- Carries two gripper fingers on rolling balls. Datum: centre of its seat on the body; X along travel, Z up.
- Balls: 3 mm, rows at Y ±5.3, Z 4.5. Finger bases are 10 mm wide, with their undersides at Z 2.2.
- Under each base, lugs 5.3 mm wide span 11.4 mm in X and hang to Z 0.5. Their centre moves from X ±10.5 to ±15.5 and may run 0.6 past each end, where the guide must stop it. A drive lever comes up between the lugs.
- Fixing: M3 x 8 socket screws at (±18, ±10.7), heads 5.5 mm; 2.5 mm pins at (6, -10) and (-6, 10), 3 mm proud.
- A rubber cover leaves room for 50 x 27.6 mm.
- 92 N along X on a fingertip at Z 32.
- The shop grinds no bore under 3 mm.
- 12,000 a year.

The balls need hard races that coolant won't rust. 420 stainless is milled from flat bar, hardened to 55 HRC and ground on the seat and in the races. That is softer than usual bearing races, so race life has to be tested.

The section is a channel 11.2 mm wide between 3.9 mm rails, on a 3 mm foot. Each race is a pointed arch of two 1.6 mm radii. A ball touches it at 45° above and below, so each row carries load up, down and towards its own wall. Lead-ins at the ends help the balls in.

Two windows, 17.6 x 5.6 mm, pass the levers. Their length is the lugs' 11.4 mm, plus 5 mm of travel and 0.6 mm at each end, so they are the fingers' last stop.

The pin holes are too small to grind, so they are reamed to 2.53 mm before hardening. The screw heads need scallops in the rails, which leave 0.9 mm behind the races' grease grooves.

The part in FreeCAD (millimetres):

```python
"""Guide."""

import math
import FreeCAD as App
import Part
from FreeCAD import Vector

LEAD_IN = 0.3
BODY_T = 27.6
FLANGE_W = 50
PIVOT_X = 13
RUNNING_PLAY = 0.03
FINGER_TRAVEL = 5
GUIDE_L, GUIDE_W, GUIDE_H = FLANGE_W, BODY_T, 6.8
GUIDE_FOOT, GUIDE_FLOOR, RAIL_W, CHANNEL_W = 3, 2, 19, 11.2
LUG_SPAN = 11.4
OVERTRAVEL = 0.6  # the lugs meet the window's ends this far past the nominal stroke, so that in use they don't strike
WINDOW_L, WINDOW_W, GUIDE_ROOT_R = LUG_SPAN + FINGER_TRAVEL + 2 * OVERTRAVEL, 5.6, 0.5
BALL_D = 3
BALL_Y = 5.3
BALL_H = 4.5
RACE_R, CONTACT_ANGLE = 1.6, 45  # each race is a gothic arch of two arcs, so that every ball bears at four points
RELIEF_W, RELIEF_DEPTH = 1.1, 1.6  # grease groove in the arch's root, from the balls' centres
RACE_MOUTH_D = 3.7  # lead-in for the balls at both ends of every race
BOLT_X = 18
BOLT_Y = 10.7
BOLT_HOLE = 3.2
BOLT_ROOM = 5.8
BOLTS = [(sx * BOLT_X, sy * BOLT_Y) for sx in (1, -1) for sy in (1, -1)]
PIN_D = 2.5
PIN_X, PIN_Y, PIN_ROOM_Y = 6, 10, 11.3  # the pins stand 1.5 diameters from the hardened guide's edge
PINS = [(PIN_X, -PIN_Y), (-PIN_X, PIN_Y)]
SCALLOPS = BOLTS + [(x, math.copysign(PIN_ROOM_Y, y)) for x, y in PINS]  # room beside the rails for the bolts' heads and the pins


def plain_hole(d, depth, lead_in=LEAD_IN):
    """The room of a flat-bottomed hole with a lead-in, going up from z = 0."""
    mouth = Part.makeCone(d / 2 + lead_in, d / 2, lead_in)
    return mouth.fuse(Part.makeCylinder(d / 2, depth - lead_in, Vector(0, 0, lead_in)))


def slot(length, width, height, x):
    """The room of a slot along X, centred on (x, 0), going up from z = 0."""
    r = width / 2
    x1, x2 = x - length / 2 + r, x + length / 2 - r
    outline = Part.Wire([
        Part.LineSegment(Vector(x1, -r, 0), Vector(x2, -r, 0)).toShape(),
        Part.Arc(Vector(x2, -r, 0), Vector(x2 + r, 0, 0), Vector(x2, r, 0)).toShape(),
        Part.LineSegment(Vector(x2, r, 0), Vector(x1, r, 0)).toShape(),
        Part.Arc(Vector(x1, r, 0), Vector(x1 - r, 0, 0), Vector(x1, -r, 0)).toShape(),
    ])
    return Part.Face(outline).extrude(Vector(0, 0, height))


def race(length):
    """The room of one race along X, about the balls' centres; its root lies toward +Y."""
    back = RACE_R - BALL_D / 2
    cy = back * math.cos(math.radians(CONTACT_ANGLE))
    cz = back * math.sin(math.radians(CONTACT_ANGLE))
    x, w = -length / 2, RELIEF_W / 2
    top = RACE_R - cz
    tip = Vector(x, -cy - math.sqrt(RACE_R**2 - cz**2), 0)
    groove_y = -cy + math.sqrt(RACE_R**2 - (w + cz)**2)  # where the arcs meet the grease groove
    upper, lower = Vector(x, groove_y, w), Vector(x, groove_y, -w)
    outline = Part.Wire([
        Part.Arc(tip, Vector(x, -cy, top), upper).toShape(),
        Part.LineSegment(upper, Vector(x, RELIEF_DEPTH, w)).toShape(),
        Part.LineSegment(Vector(x, RELIEF_DEPTH, w), Vector(x, RELIEF_DEPTH, -w)).toShape(),
        Part.LineSegment(Vector(x, RELIEF_DEPTH, -w), lower).toShape(),
        Part.Arc(lower, Vector(x, -cy, -top), tip).toShape(),
    ])
    room = Part.Face(outline).extrude(Vector(length, 0, 0))
    mouths = [
        Part.makeCone(RACE_MOUTH_D / 2, 0, RACE_MOUTH_D / 2, Vector(s * length / 2, 0, 0), Vector(-s, 0, 0))
        for s in (1, -1)
    ]
    return room.multiFuse(mouths)


guide = Part.makeBox(GUIDE_L, GUIDE_W, GUIDE_FOOT, Vector(-GUIDE_L / 2, -GUIDE_W / 2, 0))
guide = guide.fuse(Part.makeBox(GUIDE_L, RAIL_W, GUIDE_H, Vector(-GUIDE_L / 2, -RAIL_W / 2, 0)))
guide = guide.cut(Part.makeBox(GUIDE_L, CHANNEL_W, GUIDE_H, Vector(-GUIDE_L / 2, -CHANNEL_W / 2, GUIDE_FLOOR)))
guide = guide.removeSplitter()
roots = [
    e for e in guide.Edges
    if abs(e.BoundBox.XLength - GUIDE_L) < 0.01
    and 0.01 < e.CenterOfMass.z < GUIDE_H - 0.01
    and abs(e.CenterOfMass.y) < GUIDE_W / 2 - 0.01
]
guide = guide.makeFillet(GUIDE_ROOT_R, roots)

for turn in (0, 180):
    room = race(GUIDE_L).translated(Vector(0, BALL_Y, BALL_H))
    guide = guide.cut(room.rotated(Vector(0, 0, 0), Vector(0, 0, 1), turn))
for x in (PIVOT_X, -PIVOT_X):
    guide = guide.cut(slot(WINDOW_L, WINDOW_W, GUIDE_FOOT, x))
for x, y in BOLTS:
    guide = guide.cut(Part.makeCylinder(BOLT_HOLE / 2, GUIDE_FOOT, Vector(x, y, 0)))
for x, y in PINS:
    guide = guide.cut(plain_hole(PIN_D + RUNNING_PLAY, GUIDE_FOOT).translated(Vector(x, y, 0)))
for x, y in SCALLOPS:
    guide = guide.cut(Part.makeCylinder(BOLT_ROOM / 2, GUIDE_H, Vector(x, y, GUIDE_FOOT)))

result = guide.removeSplitter()
Part.show(result)
```
